This arm reaches from a sprung post to the syringe on a laboratory pump and presses the barrel into a 120° V with up to 30 N, 27 mm from the post's axis. It sits on the post's 8 mm shoulder, the datum for heights, over an M5 stub 14 mm long of which a knob on top needs at least 8 mm, and it carries two round plastic pads, 7.9 mm across and 13 mm long, each with an M3 cross thread 9 mm from its front end, which lie across the barrel with their undersides at −1.7 mm. At its lowest working position the arm lies in a round recess, 25 mm across about the post, with its floor at −3 mm and its rim at +3.5 mm, open toward the V, whose bottom is at −8.75 mm; we need 400 a year, proof against 70% ethanol.

Two pads have to be held firmly and still stand out below the arm. Their 8 mm holes are bored 13 mm deep from the front end, with centres 2.25 mm above the underside. They break through it in slots 6.6 mm wide, so the pads project 1.7 mm but can't drop out. Countersunk holes from above meet the pads' threads.

The head is 9 mm thick and 26 mm wide, which leaves 2.75 mm above the holes, 4 mm between them and 3 mm outside. The hub is only 5.5 mm thick, to leave the knob 8.5 mm of the stub. Across its 5.2 mm hole the bending stress is 6 × 30 × 27 / (14.8 × 5.5²) = 11 MPa, little for 6061-T6.

The hub is 20 mm wide and rounded at the back. Square corners would reach 14.1 mm from the axis and hit the recess, whose radius is 12.5 mm.

I mill it from 6061, tumble off the sharp edges and anodise it against the wiping.

CAD program (OpenSCAD, mm):

```openscad
// Clamp arm.

$fn = 96;

CLEAR_3 = 3.4;
CLEAR_5 = 5.5;
SINK_D = 6.8;
HUB_D = 20;
HUB_H = 5.5;
HEAD_W = 26;
HEAD_H = 9;
HEAD_FRONT = -33;
HEAD_BACK = -17;
PAD_D = 8;
PAD_L = 13;
PAD_XS = [-6, 6];
PAD_Z = 2.25;
PAD_SCREW_Y = -24;
eps = 0.01;

function unit(v) = v / norm(v);

// Arc of radius r that rounds corner p between its neighbours a and b.
function fillet(a, p, b, r) =
    let (
        d1 = unit(p - a),
        d2 = unit(b - p),
        turn = atan2(cross(d1, d2), d1 * d2),
        n = sign(turn) * [-d1.y, d1.x],
        centre = p - d1 * r * tan(abs(turn) / 2) + n * r,
        start = atan2(-n.y, -n.x),
        steps = ceil($fn * abs(turn) / 360)
    )
    [for (i = [0 : steps])
        let (t = start + turn * i / steps)
        centre + r * [cos(t), sin(t)]];

// A profile through corners [u, v, radius], counterclockwise.
module rounded(corners) {
    n = len(corners);
    xy = [for (c = corners) [c.x, c.y]];
    polygon([
        for (i = [0 : n - 1])
            each fillet(xy[(i + n - 1) % n], xy[i], xy[(i + 1) % n], corners[i][2])
    ]);
}

function arm_corners() =
    let (
        w = HEAD_W / 2,
        r = HUB_D / 2,
        right = [
            [w, HEAD_FRONT, 1.5],
            [w, HEAD_BACK, 1.5],
            [r, HEAD_BACK + 7, 6],
            [r, r, r - 0.5]
        ]
    )
    concat(right, [for (i = [len(right) - 1 : -1 : 0])
        [-right[i][0], right[i][1], right[i][2]]]);

// Countersunk screw hole, down from the origin.
module countersink_hole(d, sink_d, depth) {
    sink_h = (sink_d - d) / 2;
    translate([0, 0, -depth])
        cylinder(d = d, h = depth);
    translate([0, 0, -sink_h])
        cylinder(r1 = d / 2, r2 = sink_d / 2 + eps, h = sink_h + eps);
}

module arm() {
    difference() {
        linear_extrude(HEAD_H)
            rounded(arm_corners());

        translate([-HEAD_W / 2 - 1, HEAD_BACK, HUB_H])
            cube([HEAD_W + 2, 2 * HEAD_W, HEAD_H]);

        translate([0, 0, -eps])
            cylinder(d = CLEAR_5 - 0.3, h = HUB_H + 2 * eps);

        for (x = PAD_XS) {
            translate([x, HEAD_FRONT - eps, PAD_Z])
                rotate([-90, 0, 0])
                    cylinder(d = PAD_D, h = PAD_L + eps);
            translate([x, PAD_SCREW_Y, HEAD_H])
                countersink_hole(CLEAR_3, SINK_D, HEAD_H - PAD_Z);
        }
    }
}

arm();
```
